Five leads rise from a tugger's electrical cabinet into its hollow mast. They pass a 90 x 40 mm opening, corner radius 12, in a 10 mm steel shelf.

What the piece in that opening must do:
- close it against dust
- keep the leads off the steel edge while the machine shakes
- hold them, so that their weight and a tug don't reach the plugs

The leads are 5, 5, 6, 6 and 7 mm in diameter. They arrive with their plugs on, and the plugs are larger than the leads. The mast's foot covers the shelf's top face, so nothing may stand above it. A site electrician should be able to change one lead without pulling the others. 200 a year.

A soft block that is slightly too big does all three jobs without a fastener. It is cut from 10 mm EPDM sheet, as thick as the shelf, so it lies flush. At 91 x 41 mm it is squeezed by 1 mm each way and stays put.

The five holes are drilled to the leads' own diameters. With the block squeezed, the rubber closes on each lead and takes its pull. They stand in one row along the middle, with at least 6.5 mm of rubber between neighbours and about 17 mm to the long edges.

The plugs wouldn't pass the holes, so each hole is slit to the edge with a knife as its lead is laid in. One lead can then be changed by itself. A moulded grommet would need a tool for 200 pieces a year.

CAD program (FreeCAD, mm):

```python
"""Mast cable grip."""

import FreeCAD as App
import Part
from FreeCAD import Vector

GRIP_T, GRIP_SQUEEZE = 10, 1
MAST_LEADS = {"radio": (-20, 0, 6), "camera": (-6, 0, 6), "spot": (6, 0, 5), "laser": (20, 0, 7), "laser supply": (33, 0, 5)}
MAST_WAY = (90, 40)


def bore(part, spot, diameter):
    """Cuts a hole through everything."""
    x, y = spot
    return part.cut(Part.makeCylinder(diameter / 2, GRIP_T + 2, Vector(x, y, -1)))


def slab(wide, long, high, radius):
    """Makes a block with rounded upright edges that stands on z = 0."""
    block = Part.makeBox(wide, long, high, Vector(-wide / 2, -long / 2, 0))
    upright = [e for e in block.Edges if abs(e.CenterOfMass.z - high / 2) < 1e-6]
    return block.makeFillet(radius, upright)


def cable_grip(wide, deep, radius, leads):
    """Squeezed into a cable way. Each hole is slit to the edge with a knife as its lead is laid in; the slits are left out"""
    grip = slab(wide + GRIP_SQUEEZE, deep + GRIP_SQUEEZE, GRIP_T, radius)
    for *spot, diameter in leads.values():
        grip = bore(grip, spot, diameter)
    return grip


result = cable_grip(*MAST_WAY, 12, MAST_LEADS)
Part.show(result)
```
